- Carries the delivery box in a drone's open tray. Datum: tray centre, at the underside, mm.
- End rails: inner faces at y = ±136, from z = 3 to 18. M4 screws come through them at x = ±76, z = 10.5.
- Side rails: tops at z = 18, inner faces at x = ±176.
- Tray corners fill the space beyond x = ±134 with y = ±96, and beyond x = ±174 with y = ±62.
- Box: up to 230 x 230, 5 kg, with a recess 50 wide and 10 deep in the middle of its base. The floor should locate it there.
- A hard touchdown multiplies the box's weight by four, to 196 N.
- Rain must drain.
- 50 a year.

Locating, carrying and draining in one piece suits sintered PA12, with no mould for fifty a year.

Two beams, 3 mm thick and 15 mm deep, run from end rail to end rail at x = ±76. Brass inserts in their thickened ends take the M4 screws. With 196 N spread over 230 mm, each beam bends with 3.8 N m, about 23 MPa together with the 10 mm strip of floor above it. That is half of what sintered nylon bears, and ignores the help of the lips that rest 8 mm on each side rail. A smaller box of the same weight bends the beams more: at worst, with all of it at mid-span, 6.7 N m and about 40 MPa each, still under the 48 MPa at which sintered nylon breaks, but with only a sixth to spare.

Nine cross ribs, 27 mm apart, carry the box and stand 2 mm above the 1.5 mm floor, so that it does not lie in water. Slots between them drain rain and save weight.

A 40 mm boss rises 7.5 mm above the ribs into the box's recess, with room above and around. Three deeper ribs support it. The outline steps back round the tray's corners.

The part in build123d (millimetres):

```python
"""Tray floor."""

import math
from build123d import *

INSERT_HOLE = (5.6, 7.5)
POST_X, POST_Y = 158, 120
RAIL_W = 20
RAIL_END = 24
LOWER_RAIL = (15, 10.5)
END_RAIL_Y = -26
SIDE_RAIL_X = 28
SIDE_WING = 58
TIE_X = 76
FLOOR, FLOOR_T, SLATS = (344, 244), 1.5, 9
ADD = Mode.ADD
CUT = Mode.SUBTRACT
LOW = (Align.CENTER, Align.CENTER, Align.MIN)
UP = (0, 0, 1)


def sin(angle):
    return math.sin(math.radians(angle))


def cos(angle):
    return math.cos(math.radians(angle))


def both(points):
    """Each point and its twin across x = 0."""
    return [(side * p[0], *p[1:]) for p in points for side in (1, -1)]


def four(x, y):
    return [(x, y), (-x, y), (-x, -y), (x, -y)]


def whole(half):
    """A closed outline from its +x half."""
    return [*half, *[(-x, y) for x, y in reversed(half) if x]]


def quartered(quarter):
    return whole([*[(x, -y) for x, y in reversed(quarter)], *quarter])


def facing(point, direction):
    """A place whose z axis points along direction."""
    return Location(Plane(point, z_dir=direction))


def profile(plane, points, grow=0, radius=0):
    with BuildSketch(plane) as sketch:
        turn = sum(a[0] * b[1] - a[1] * b[0] for a, b in zip(points, [*points[1:], points[0]]))
        Polygon(*(points if turn > 0 else points[::-1]), align=None)
        if grow:
            offset(amount=grow, kind=Kind.INTERSECTION)
        if radius:
            fillet(sketch.vertices(), radius)
    return sketch.sketch


def prism(plane, points, start, end, mode=ADD, grow=0, radius=0):
    extrude(profile(plane.offset(start), points, grow, radius), amount=end - start, dir=plane.z_dir, mode=mode)


def prisms(plane, outlines, start, end, mode=ADD, radius=0):
    extrude([profile(plane.offset(start), points, radius=radius).face() for points in outlines], amount=end - start, dir=plane.z_dir, mode=mode)


def turned(points, mode=ADD, start=0, arc=360):
    """A section of (radius, z) points, revolved about z."""
    revolve(profile(Plane.XZ.rotated((0, 0, start)), points), Axis.Z, arc, mode=mode)


def rods(d, points, direction, length, mode=ADD):
    with Locations(*[facing(p, direction) for p in points]):
        Cylinder(d / 2, length, align=LOW, mode=mode)


def pins(d, points, z0, z1, mode=ADD):
    rods(d, [(x, y, z0) for x, y in points], UP, z1 - z0, mode)


def rectangle(x0, x1, y0, y1):
    return [(x0, y0), (x1, y0), (x1, y1), (x0, y1)]


def centred(width, height, x=0, y=0):
    return rectangle(x - width / 2, x + width / 2, y - height / 2, y + height / 2)


def circle_of(radius, count, start=0):
    return [(radius * cos(start + 360 * k / count), radius * sin(start + 360 * k / count)) for k in range(count)]


def insert_holes(points, direction):
    rods(INSERT_HOLE[0], points, direction, INSERT_HOLE[1], CUT)


FLOOR_Z = LOWER_RAIL[1] + LOWER_RAIL[0] / 2
BEAM_END = POST_Y - END_RAIL_Y - RAIL_W / 2

x, y = FLOOR[0] / 2, FLOOR[1] / 2
notch_x, notch_y, lip_x, lip_y = POST_X - RAIL_END - 2, POST_Y - RAIL_END - 16, POST_X + SIDE_RAIL_X - 2, POST_Y - SIDE_WING - 2
ribs = [(k - (SLATS - 1) / 2) * FLOOR[1] / SLATS for k in range(SLATS)]
gaps = [((a + b) / 2, x - 18 if abs(a + b) / 2 < notch_y - 8 else notch_x - 12) for a, b in zip(ribs, ribs[1:])]
with BuildPart() as floor:
    prism(Plane.XY, quartered([(lip_x, lip_y), (x - 6, lip_y), (x - 6, notch_y), (notch_x, notch_y), (notch_x, y)]), FLOOR_Z, FLOOR_Z + FLOOR_T, radius=3)
    prisms(Plane.XY, [centred(2 * (x - 8 if abs(v) < notch_y else notch_x - 2), 2, 0, v) for v in ribs], FLOOR_Z - 5, FLOOR_Z + FLOOR_T + 2)
    prisms(Plane.XY, [rectangle(start, end, v - 8, v + 8) for v, reach in gaps for inner in [24 if abs(v) < 20 else 3]
                      for start, end in ((-reach, -TIE_X - 5), (-TIE_X + 5, -inner), (inner, TIE_X - 5), (TIE_X + 5, reach))],
           FLOOR_Z, FLOOR_Z + FLOOR_T, CUT, 4)
    prisms(Plane.XY, [centred(3, 2 * BEAM_END, side * TIE_X) for side in (1, -1)], FLOOR_Z - LOWER_RAIL[0], FLOOR_Z)
    prisms(Plane.XY, [centred(2 * TIE_X, 2, 0, v) for v in ribs if abs(v) < 30], FLOOR_Z - LOWER_RAIL[0] + 2, FLOOR_Z)  # under the boss
    prisms(Plane.XY, [centred(12, BEAM_END - y + 4, u, v) for u, v in four(TIE_X, (BEAM_END + y - 4) / 2)], FLOOR_Z - LOWER_RAIL[0], FLOOR_Z)
    for end in (1, -1):
        insert_holes(both([(TIE_X, end * BEAM_END, LOWER_RAIL[1])]), (0, -end, 0))
    turned([(0, FLOOR_Z), (20, FLOOR_Z), (20, FLOOR_Z + 5), (14, FLOOR_Z + 11), (0, FLOOR_Z + 11)])
    pins(9, [(0, 0)], 0, FLOOR_Z + 11, CUT)
    pins(6, circle_of(13, 4, 45), 0, FLOOR_Z + 11, CUT)

result = floor.part
```
